A lock nut has to clamp a bearing's inner ring on a 12 mm shaft, but the thread stops short of the bearing. Something must carry the force between them.

Taking depths from the housing's face: the M12 x 1 thread is full from 1.6 to 9.5, a relief follows to 11, then the ground 12 mm journal. The bearing's face is at 13.1. Its inner ring is 18.4 mm outside with a 0.3 mm chamfer at the bore, and a seal starts just beyond. The nut is 6 mm thick and 18 mm across flats. Clamping force is about 8 kN, and the shaft turns at 3000 rpm. Zinc plating is barred. 3,000 a year.

The length follows from the thread. Below 3.6 mm the nut would reach the thread's end before it clamps; above 5.5 mm it would hang over the front of the thread. At 5 mm the nut sits from 2.1 to 8.1, wholly on full thread.

The outside is 18 mm, so the spacer bears on the inner ring and stays off the seal. The bore is 12.1 mm, which slides over the thread and is centred by the journal. With 0.3 mm chamfers the contact face is about 110 mm², and 8 kN presses on it with some 70 MPa, easy for steel.

I turn it from 303 stainless bar, which needs no plating, part it off and face it to length, because both faces must be parallel or the nut would cock the bearing.

The part in CadQuery (millimetres):

```python
"""Spacer. z = 0 is the face against the nut, 8.1 deep from the housing's face; +z points to the bearing."""

import cadquery as cq

SPACER_D, SPACER_BORE, SPACER_L = 18, 12.1, 5

result = (
    cq.Workplane("XY")
    .circle(SPACER_D / 2)
    .circle(SPACER_BORE / 2)
    .extrude(SPACER_L)
    .edges("%CIRCLE")
    .chamfer(0.3)
)
```
